We need the body of an opera-glass eyepiece. It seats the eye lens, carries two pearl trims and clamps a plate to the draw tube. All positions are from the eye end.

- Eye lens: 14 mm in diameter, 2 mm thick at the edge, from 3.5 to 5.5 mm, with 12 mm clear. It goes in from the eye end under a 15 x 0.5 mm threaded ring that reaches from 0.3 mm to the lens.
- Pearl rim: 22.6 mm bore, from 0 to 5 mm. Its back edge is 24 mm across and needs a stop.
- Pearl face ring: 22.5 mm outside, 15.1 mm inside, from 0 to 1.2 mm.
- Plate: from 8.5 to 11 mm, with an 18.1 mm hole in a 23 mm loop.
- Draw tube behind the plate: tapped M18 x 0.5, 5 mm deep, 17.5 mm bore.

Light converges from the tube towards the lens; keep reflections down. The user tightens nothing here. Make 2,000 a year, two for each glass.

Everything here is concentric, so the piece is turned from 6061 aluminium in two chuckings: first spigot, neck and light cone, then lens seat and ring thread.

From the eye end, a 22.5 mm barrel starts at 1.2 mm, where the face ring is cemented on, and carries the pearl rim up to 5 mm. A 24 mm shoulder, 0.5 mm thick, stops the rim. Behind it the 21 mm neck bears on the plate, with a shallow cove for looks. The M18 spigot is 6.5 mm long and puts 4 mm of thread in the tube.

The lens sits in a 14.05 mm bore against a ledge 1 mm wide. The ring's thread runs 0.5 mm past the lens's front edge, so the ring always clamps glass. Behind the ledge the 12 mm opening widens to 15.5 mm at the spigot's end, to clear the converging light. The inside is blackened, the outside polished and anodised.

The model, in CadQuery:

```python
"""Eyecup. Clamps the eye bridge to the draw tube and seats the eye lens."""

import cadquery as cq

EDGE = 0.3  # chamfer at the start of a thread or seat
FINE = 0.5
EYE_BRIDGE_Z = 8.5
PEARL_T = 1.2
EYE_LENS_D = 14
EYE_LENS_Z = 3.5
LENS_EDGE, LENS_ROOM = 2, 0.05
RIM_H = 5
RIM_LIP_D = 24
FACE_D, EYE_RING_THREAD, EYE_CLEAR = 22.5, 15, 12
CUP_SHOULDER_H, CUP_NECK_D, CUP_COVE_FROM, CUP_COVE_TO, CUP_COVE_R = 0.5, 21, 6, 7.8, 1.2
CUP_THREAD = 18
CUP_SPIGOT_L = 6.5
CUP_BORE = 15.5


def boss(d, z0, z1):
    return cq.Workplane("XY", origin=(0, 0, z0)).circle(d / 2).extrude(z1 - z0)


end, seat = EYE_BRIDGE_Z + CUP_SPIGOT_L, EYE_LENS_Z + LENS_EDGE

neck = (
    cq.Workplane("XZ")
    .moveTo(0, RIM_H)
    .lineTo(CUP_NECK_D / 2, RIM_H)
    .lineTo(CUP_NECK_D / 2, CUP_COVE_FROM)
    .radiusArc((CUP_NECK_D / 2, CUP_COVE_TO), CUP_COVE_R)
    .lineTo(CUP_NECK_D / 2, EYE_BRIDGE_Z)
    .lineTo(0, EYE_BRIDGE_Z)
    .close()
    .revolve(360, (0, 0, 0), (0, 1, 0))
)

clearance = (
    cq.Workplane("XZ")
    .polyline([(0, 0), (EYE_CLEAR / 2, 0), (EYE_CLEAR / 2, seat + 1), (CUP_BORE / 2, end), (0, end)])
    .close()
    .revolve(360, (0, 0, 0), (0, 1, 0))
)

result = (
    neck
    .union(boss(FACE_D, PEARL_T, RIM_H))
    .union(boss(RIM_LIP_D, RIM_H, RIM_H + CUP_SHOULDER_H))
    .union(boss(CUP_THREAD, EYE_BRIDGE_Z, end))
    .faces(">Z").edges().chamfer(EDGE)
    .cut(clearance)
    .cut(boss(EYE_LENS_D + LENS_ROOM, 0, seat))
    .cut(boss(EYE_RING_THREAD, 0, EYE_LENS_Z + FINE))
)
```
